Two of these hold a photomask by opposite edges, so we need 400 a year. There's no budget for a mould. Take x from the tip's back towards the mask, and z up from its underside.

A 5 mm square steel arm comes down flush with the back and ends at z = 15, held by 2.5 x 24 dowel pins across it at z = 17.5 and 23. The mask is 2.3 thick; its edge rests at x = 8.5 with its mid-plane at z = 4.25, pressed with 15 N. It rests on rubber studs, 3.5 long, cut from 2 mm cord (±0.2), which must be replaceable and hold without glue.

The tip may reach no more than 3 mm under the mask, has to catch it if it slips, and must steer it in when it arrives a little high or low. There are 4 mm of air below the mask. Expect isopropanol, deionised water and cleanroom use; static must drain slowly.

Dissipative acetal drains static slowly and is soft against glass. It is milled from plate, and not tumbled, since grit would lodge where the mask sits.

The block is 10.5 thick, 24 wide and 25.5 high. A groove 2.5 deep runs right through, so a cutter passes in one go. Its 45 degree flanks lead the glass to a 2.5 mm flat root. The lower lip is 0.5 thick at the nose to slip under the edge, and reaches 2 mm beneath the mask to catch it.

Seven stud holes, 3.4 apart, spread the grip over 20 mm and resist roll. At 1.6 mm they squeeze even 1.8 mm cord, and 2.1 mm mouths lead it in. They are 3 deep, but the squeeze lengthens the rubber: cut at 3.5, a stud of 2 mm cord stands about 1.5 proud once it is on the hole's floor. Trim it to 0.5 after fitting, or the mask rests 1 mm too far out and the lip reaches only 1 mm beneath it.

The arm's slot is 5.05 wide and 5.5 deep, with round corners beyond the bar's end for the cutter. The lower pin carries 15 × 18.75/5.5 = 51 N, about 1 MPa on the acetal.

The part in build123d (millimetres):

```python
"""Tip."""

from build123d import *

BAR = 5
BAR_SLOT = BAR + 0.05
SLOT_DEPTH = BAR + 0.5  # the pins locate the bar, and the gap behind it rinses out
SLOT_R = 1.5
PIN_D = 2.5
PRESS = 0.03
CHEEK_BORE = PIN_D - PRESS
EDGE_R = 1  # on all the block's edges but the lip's
TIP_T, TIP_W, TIP_H = 10.5, 24, 25.5
TIP_PINS = (17.5, 23)  # z
ARM_END = 15
LIP = 0.5  # at its nose; the tip's underside lies 3.1 below the seated mask, which has 4 of air
GROOVE_DEPTH, GROOVE_ROOT = 2.5, 2.5  # a flat root between flanks of 45 degrees
GROOVE_Z = LIP + GROOVE_DEPTH + GROOVE_ROOT / 2
PADS = 7
PAD_PITCH = 3.4
PAD_FACE, PAD_LENGTH = 8.5, 3.5  # the lip reaches 2 under the mask
PAD_BORE, PAD_MOUTH = 1.6, 2.1  # the hole grips the thinnest cord, and its mouth leads the stud in
PAD_BORE_DEPTH = TIP_T - GROOVE_DEPTH - (PAD_FACE - PAD_LENGTH)
PAD_YS = [PAD_PITCH * (n - (PADS - 1) / 2) for n in range(PADS)]


def arm_slot(length):
    """An open slot for that length of bar; its corners round off beyond the bar's end."""
    with BuildSketch(mode=Mode.PRIVATE) as slot:
        RectangleRounded(2 * (length + SLOT_R), BAR_SLOT, SLOT_R)
    return slot.sketch


with BuildPart() as tip:
    Box(TIP_T, TIP_W, TIP_H, align=(Align.MIN, Align.CENTER, Align.MIN))
    lip = tip.edges().sort_by_distance((TIP_T, 0, 0))[0]
    fillet([edge for edge in tip.edges() if edge != lip], EDGE_R)
    with BuildSketch(Plane.XZ), Locations((TIP_T, GROOVE_Z)):
        Trapezoid(GROOVE_ROOT + 2 * GROOVE_DEPTH, GROOVE_DEPTH, 45, rotation=90, align=(Align.CENTER, Align.MIN))
    extrude(amount=TIP_W / 2, both=True, mode=Mode.SUBTRACT)
    with Locations(Plane.YZ.offset(TIP_T - GROOVE_DEPTH)), Locations([(y, GROOVE_Z) for y in PAD_YS]):
        CounterSinkHole(PAD_BORE / 2, PAD_MOUTH / 2, PAD_BORE_DEPTH, counter_sink_angle=90)
    with BuildSketch(Plane.YZ), Locations((0, TIP_H)):
        add(arm_slot(TIP_H - ARM_END), rotation=90)
    extrude(amount=SLOT_DEPTH, mode=Mode.SUBTRACT)
    with Locations(Plane.XZ), Locations([(BAR / 2, z) for z in TIP_PINS]):
        Hole(CHEEK_BORE / 2)

result = tip.part
```
